This part closes the back of the shoulder's strain wave gear, keeps its grease in and carries the outer bearing of its input shaft. Measure from the gear's rear face, on its axis.

- Gear: 92 mm outside, with a recess 74 mm across and 2.4 deep. An O-ring of 1.5 mm cord lies at the recess's edge. Twelve M4 screws pass through on an 83 mm circle.
- Bearing: 12 × 21 × 5 mm, with seals that keep the grease in at the shaft, its inner face 2.1 mm below the rear face. The outer ring stands still and must slide in. A shim of 0.5 mm nominal goes behind it, leaving 0.05 mm of end play.
- Shaft: 12 mm, up to 3,750 rpm. The bearing's inner ring is 15 mm across and must run free.
- A pulley turns 7.6 mm above the rear face.
- The belt loads the bearing with about 370 N at peak.

The bearing's seat must be in line with the cap's fit in the gear's recess within 0.02 mm. 1,500 a year.

The 0.02 mm sets the process. Spigot and bearing seat are turned in one chucking from 6061-T6, and the boss side and the screw holes follow afterwards. The play of the two fits, nominally 0.02 mm across in the recess and 0.01 mm round the bearing, comes on top: it lets the bearing sit up to 0.015 mm further off.

The spigot is 73.98 mm across and 1.2 long. In a 2.4 mm recess that leaves 1.2 mm for the 1.5 mm O-ring, a squeeze of 20%.

The seat is 21.01 mm, so the standing ring slides. It ends 3.45 mm above the gear's face: bearing to 2.9, shim 0.5, play 0.05. Behind it a lip with an 18 mm bore backs the shim and clears the turning inner ring. Between the seat's chamfer and the ring's own, 0.3 mm at its outer end, the ring bears on 3.3 mm, and 370 / (21 × 3.3) is only 5.3 MPa.

A 2.5 mm flange of 92 mm takes the twelve 4.5 mm holes. The boss over the bearing is 31 mm across and ends at 6 mm, which leaves 1.6 mm to the pulley.

The part in CadQuery (millimetres):

```python
"""J2 gear cap."""

import cadquery as cq

LEAD_IN = 0.5
SLIP = 0.02
CLEARANCE = {3: 3.4, 4: 4.5, 5: 5.5, 8: 9}

# bearing 6801
SEAT_OUTSIDE = 21
SEAT_WIDTH = 5

# cup gear, size 25
GEAR_OUTSIDE = 92
GEAR_FLANGE = 8
GEAR_CIRCLE = 83
GEAR_SCREWS = 12
GEAR_SCREW = 4
GEAR_BODY = 74

RECESS = 2.4
SPIGOT = 1.2
SPIGOT_LEAD = 0.4
CAP_RIM = 2.5
CAP_BOSS = 6
SHIM, SHAFT_PLAY = 0.5, 0.05  # an input shaft is held both ways between the gear's output and the cap, by a shim picked to leave this play
RING_CLEAR = 0.5  # between a bearing's ring and what turns beside it

wave_top = GEAR_FLANGE - RECESS - 0.2
front_seat = wave_top + RING_CLEAR
seat_top = front_seat - GEAR_FLANGE + SEAT_WIDTH + SHIM + SHAFT_PLAY

spigot_r = (GEAR_BODY - SLIP) / 2
rim_r = GEAR_OUTSIDE / 2
boss_r = (SEAT_OUTSIDE + 10) / 2
seat_r = (SEAT_OUTSIDE + SLIP / 2) / 2
bore_r = (SEAT_OUTSIDE - 3) / 2

# half section (r, z), each edge that stands out chamfered
outside = [
    (spigot_r - SPIGOT_LEAD, -SPIGOT),
    (spigot_r, -SPIGOT + SPIGOT_LEAD),
    (spigot_r, 0),
    (rim_r - LEAD_IN, 0),
    (rim_r, LEAD_IN),
    (rim_r, CAP_RIM - LEAD_IN),
    (rim_r - LEAD_IN, CAP_RIM),
    (boss_r, CAP_RIM),
    (boss_r, CAP_BOSS - LEAD_IN),
    (boss_r - LEAD_IN, CAP_BOSS),
]
inside = [
    (seat_r + LEAD_IN, -SPIGOT),
    (seat_r, -SPIGOT + LEAD_IN),
    (seat_r, seat_top),
    (bore_r + LEAD_IN, seat_top),
    (bore_r, seat_top + LEAD_IN),
    (bore_r, CAP_BOSS - LEAD_IN),
    (bore_r + LEAD_IN, CAP_BOSS),
]

cap = (
    cq.Workplane("XZ")
    .polyline(outside + inside[::-1])
    .close()
    .revolve(360, (0, 0, 0), (0, 1, 0))
)

# gear screws
result = (
    cap.copyWorkplane(cq.Workplane("XY", origin=(0, 0, CAP_RIM)))
    .polarArray(GEAR_CIRCLE / 2, 0, 360, GEAR_SCREWS)
    .hole(CLEARANCE[GEAR_SCREW], CAP_RIM)
)
```
